- Holds a sprung rocker that catches 35 kg carriers on a ball table. 1,000 a year.
- Datum: stop centre on the board's face; x toward the rocker's nose, z up, mm.
- Carriers roll at z 9.5, may sag onto this part and slide across it from either side.
- Rocker: 59 wide, x −71.5 to 70, on an 8 mm pin at x −22, z −12.7, with a 1.6 washer each side. Its foot, below the face, reaches x 81; its rise must end against an edge at x 75, z −6.5.
- A 10 x 10 crossbar at x 20, z −18.4 passes the blow to the board.
- Board: 26.6 thick, cut-out 180 x 84, nothing below its underside. The stop must shift up to 4 forward.
- Blow: 2,500 N toward −x at z 9.5.
- Static-protected room: it must conduct to the board.

One piece of 2 mm S355 can be skid, bearing and stop at once. It is laser-cut, its ramps are bent on a brake, and the flanges round its window are wiped down in a tool, because a closed window can't lie on a brake's die. Slits mitre the window's corners.

The deck is 8.5 mm high, 1 mm under the rolling plane, so a sagging carrier slides on it; 12 mm ramps lead up from both sides. The window is 64 mm wide, for rocker and washers.

The side flanges go 34.5 mm down from the deck and end 0.6 mm above the board's underside. They use 70 of the 72 mm of sheet in the window. Each takes 1,250 N from the pin: 1,250 / (8 × 2) = 78 MPa. The nose flange ends at z −6.5, where it stops the rocker's foot.

Four countersunk slots with 20 mm of travel allow the shift. The coat is conductive powder, and the countersinks stay bare for contact with the screws.

The part in CadQuery (millimetres):

```python
"""Stop frame."""

from math import atan2, cos, pi, radians, tan
import cadquery as cq

BALL_TOP = 9.5
SHEET, BEND_R, K_FACTOR = 2, 2, 0.38
OUTER_R = BEND_R + SHEET
SCREW_HEAD = 8
SCREW_HOLE = 5.5
FRAME_L, FRAME_W, FRAME_H, FRAME_R = 207, 148, BALL_TOP - 1, 5
DECK_W, RAMP_W = 82, 12  # the deck, just under the balls, is a skid where a stop takes a ball's place
WINDOW_L, WINDOW_W, SLIT = 146, 64, 4
OPENING = (WINDOW_L + 2 * OUTER_R, WINDOW_W + 2 * OUTER_R)  # where the window's bends begin
SIDE_FLANGE, NOSE_FLANGE, TAIL_FLANGE = 34.5, 15, 22  # depths under the deck
SHOULDER = 4  # the side flanges' mitres begin so far under their bends
FLANGES = [(0, OPENING, SIDE_FLANGE, SHOULDER), (90, OPENING[::-1], TAIL_FLANGE, 0),
           (180, OPENING, SIDE_FLANGE, SHOULDER), (270, OPENING[::-1], NOSE_FLANGE, 0)]
SLIT_BACK = SLIT * cos(radians(45))  # what a corner slit takes off each end of a flange
SLOT_GRID, SLOT_TRAVEL = (100, 125), 20  # countersunk; the stop is pushed back onto its thrust bar, then screwed down
PIVOT = cq.Vector(-22, 0, -12.7)
TILT, SWING = 9, 7  # the nose stands 4 above the balls
ROCKER_TOP = 12
CHEEK = 14
PIN_HOLE = 8.2
BAR = 10
BAR_ARM = 37
BAR_PLAY = 0.3
BAR_EDGE = cq.Vector(*(
    cq.Location((0, 0, 0), (0, 1, 0), SWING - TILT) * cq.Location((BAR_ARM, 0, ROCKER_TOP - CHEEK))
).toTuple()[0])  # its upper rear edge, from the pivot
BAR_AT = PIVOT + BAR_EDGE + cq.Vector(BAR / 2, 0, -BAR / 2)


def allowance(angle):
    """Flat length of a bend."""
    return angle * pi / 180 * (BEND_R + K_FACTOR * SHEET)


def symmetric(*points):
    """An outline from its +x half."""
    return [*points, *[(-x, y) for x, y in reversed(points)]]


def window_flange(side, depth, shoulder):
    """A flange folded down about the X axis from one side of the window; the corner slits mitre its ends."""
    root, leg, mid = side / 2 - SLIT_BACK, depth - OUTER_R, BEND_R + SHEET / 2
    half = root - allowance(90)
    mitre = (
        cq.Workplane("XY")
        .polyline(symmetric((half, -OUTER_R), (half, -BEND_R), (root, 0)))
        .close()
        .extrude(OUTER_R)
    )
    bend = (
        cq.Workplane("XZ")
        .moveTo(0, mid)
        .rect(2 * root, SHEET)
        .revolve(90, (0, 0, 0), (1, 0, 0))
        .intersect(mitre)
    )
    web = (
        cq.Workplane("XZ", origin=(0, -BEND_R, 0))
        .polyline(symmetric((half + shoulder - leg, -leg), (half + shoulder, 0)))
        .close()
        .extrude(SHEET)
        .intersect(cq.Workplane("XY").box(2 * half, 4 * OUTER_R, 2 * leg))
    )
    return bend.union(web)


def window_outline():
    """The window up to its bends, with the round ends of the corner slits."""
    x, y = OPENING[0] / 2 - SLIT_BACK, OPENING[1] / 2 - SLIT_BACK
    return (
        cq.Workplane("XY")
        .rect(*OPENING)
        .extrude(FRAME_H)
        .pushPoints([(x, y), (-x, -y)])
        .slot2D(2.5 * SLIT, SLIT, 45)
        .extrude(FRAME_H)
        .pushPoints([(-x, y), (x, -y)])
        .slot2D(2.5 * SLIT, SLIT, -45)
        .extrude(FRAME_H)
    )


def bar_keyhole():
    """The thrust bar's hole in the side flanges; a slit opens it to the flange's edge."""
    slit = SIDE_FLANGE - FRAME_H + BAR_AT.z + BAR_PLAY
    return (
        cq.Workplane("XZ", origin=(BAR_AT.x, 0, BAR_AT.z))
        .rect(BAR + BAR_PLAY, BAR + BAR_PLAY)
        .extrude(DECK_W / 2, both=True)
        .moveTo(0, -slit / 2)
        .rect(SHEET, slit)
        .extrude(DECK_W / 2, both=True)
    )


# folded sheet: both skins of the section, then the outsides and insides of its bends
foot, crest = DECK_W / 2 + RAMP_W, DECK_W / 2
lean = SHEET / 2 * tan(atan2(FRAME_H - SHEET, RAMP_W) / 2)
upper = symmetric((FRAME_W / 2, SHEET), (foot + lean, SHEET), (crest + lean, FRAME_H))
lower = symmetric((FRAME_W / 2, 0), (foot - lean, 0), (crest - lean, FRAME_H - SHEET))
frame = (
    cq.Workplane("YZ")
    .polyline(upper + lower[::-1])
    .close()
    .extrude(FRAME_L / 2, both=True)
)
frame = (
    frame.edges("|X")
    .filter(lambda e: abs(e.Center().y) < foot + SHEET
            and not SHEET / 2 < e.Center().z < FRAME_H - SHEET / 2)
    .fillet(OUTER_R)
)
frame = (
    frame.edges("|X")
    .filter(lambda e: abs(e.Center().y) < foot + SHEET
            and SHEET / 2 < e.Center().z < FRAME_H - SHEET / 2)
    .fillet(BEND_R)
)
frame = frame.edges("|Z").fillet(FRAME_R)

frame = frame.cut(window_outline())
for turn, (side, across), depth, shoulder in FLANGES:
    frame = frame.union(
        window_flange(side, depth, shoulder)
        .translate((0, across / 2, FRAME_H - OUTER_R))
        .rotate((0, 0, 0), (0, 0, 1), turn)
    )

# countersunk slots
frame = frame.cut(
    cq.Workplane("XY")
    .rarray(*SLOT_GRID, 2, 2)
    .slot2D(SLOT_TRAVEL + SCREW_HOLE, SCREW_HOLE)
    .extrude(SHEET)
)
frame = (
    frame.edges()
    .filter(lambda e: abs(e.Center().z - SHEET) < 0.01
            and abs(e.Center().x) < SLOT_GRID[0] / 2 + SLOT_TRAVEL
            and abs(abs(e.Center().y) - SLOT_GRID[1] / 2) < SCREW_HEAD / 2)
    .chamfer((SCREW_HEAD - SCREW_HOLE) / 2)
)

frame = frame.cut(
    cq.Workplane("XZ", origin=PIVOT.toTuple())
    .circle(PIN_HOLE / 2)
    .extrude(DECK_W / 2, both=True)
)
frame = frame.cut(bar_keyhole())

result = frame
```
